A delivery robot has a plastic top deck 4 mm thick, too soft to hold the camera pole and the stack light that stand on it. This part takes their loads to the frame below. Three a year, indoors.

Datum: the robot's centre line and the drive axle; minus is forward. Two aluminium cross rails, 30 mm wide and high, lie at -330 and +60 mm, each with two M6 screws coming up through it 20 mm either side of the centre line. They reach 6 mm above the rail. The gap from rails to deck is 10 mm. Cleats beside the part leave 64 mm of width at the rails.

The pole's foot is held from above by two M6 screws on the centre line, at -366 and -294 mm. The stack light has an M16 neck at +110 mm, with its nut underneath. Allow a knock of 50 N on the pole, 1 m up.

The knock puts 50 Nm into the part right over the front rail, and the rear rail, 390 mm away, holds the other end. A flat bar that fills the 10 mm gap does this, and also backs the deck. I take 60 × 10 mm 6061-T6, which leaves 2 mm to each cleat.

At the front rail two holes cut the section to 48 mm, or 800 mm³, so the stress is 63 MPa. That is low for this alloy.

The bar is sawn to 515 mm, from 50 mm ahead of the front rail's middle to 25 mm behind the stack light. All six M6 holes are tapped through the bar, so these screws need no nuts. The pole's screws get the full 10 mm of thread and the rails' screws 6 mm. A plain 16.5 mm hole passes the light's neck, and its nut clamps against the bar's underside.

The model, in build123d:

```python
"""Spine. Lies on two cross rails, and takes the bending of the pole and the stack light off the deck."""

from math import radians, sin, tan
from build123d import *

FRONT_RAIL_Y = -692
POLE_Y = -330
TOP_CROSS_Y = (FRONT_RAIL_Y, POLE_Y, 60)
SPINE_W, SPINE_SCREW_X = 60, 20
CLEAT_T = 10
STACK_Y = 110
BRACE_X = 82
FOOT_HOLE_Y = 36
X, Y, Z = Vector(1, 0, 0), Vector(0, 1, 0), Vector(0, 0, 1)
ADD = Mode.ADD
CUT = Mode.SUBTRACT
SIDES = (1, -1)


def outline(*corners):
    """A face through corners (u, v), or (u, v, radius) where one is rounded."""
    points, turns = [Vector(c[0], c[1]) for c in corners], []
    for k, corner in enumerate(corners):
        p, r = points[k], corner[2] if len(corner) > 2 else 0
        a, b = (points[k - 1] - p).normalized(), (points[(k + 1) % len(points)] - p).normalized()
        half = radians(a.get_angle(b)) / 2
        turns.append((p + a * (r / tan(half)), p + (a + b).normalized() * (r / sin(half) - r), p + b * (r / tan(half))) if r else (p, None, p))
    edges = []
    for (start, middle, end), following in zip(turns, turns[1:] + turns[:1]):
        if middle is not None:
            edges.append(Edge.make_three_point_arc(start, middle, end))
        if (following[0] - end).length > 1e-6:
            edges.append(Edge.make_line(end, following[0]))
    return Face(Wire(edges))


def rect(u0, u1, v0, v1, r=0):
    return outline((u0, v0, r), (u1, v0, r), (u1, v1, r), (u0, v1, r))


def centred(w, h, r=0):
    return rect(-w / 2, w / 2, -h / 2, h / 2, r)


def disc(d, u=0, v=0):
    return Face(Wire.make_circle(d / 2, Plane((u, v, 0))))


def prism(face, axis, start, end, mode=ADD):
    """Extrudes a sketch along X (drawn in y, z), Y (drawn in x, z) or Z (drawn in x, y)."""
    plane = Plane.YZ.offset(start) if axis == X else Plane.XZ.offset(-start) if axis == Y else Plane.XY.offset(start)
    return extrude([plane * f for f in (face if isinstance(face, list) else [face])], abs(end - start), dir=axis * (1 if end > start else -1), mode=mode)


def holes(spots, d, axis, start, end):
    prism([disc(d, *spot) for spot in spots], axis, start, end, CUT)


POLE_SPOTS, BRACE_SPOTS = ([(x, POLE_Y + s * FOOT_HOLE_Y) for x in xs for s in SIDES] for xs in ((0,), (-BRACE_X, BRACE_X)))
SPINE_Y, SPINE_SPOTS = (POLE_Y - 50, STACK_Y + 25), [(s * SPINE_SCREW_X, y) for s in SIDES for y in TOP_CROSS_Y[1:]]

with BuildPart() as p:
    prism(centred(SPINE_W, CLEAT_T), Y, *SPINE_Y)
    holes(POLE_SPOTS + SPINE_SPOTS, 6, Z, -CLEAT_T, CLEAT_T)
    holes([(0, STACK_Y)], 16.5, Z, -CLEAT_T, CLEAT_T)

result = p.part
```
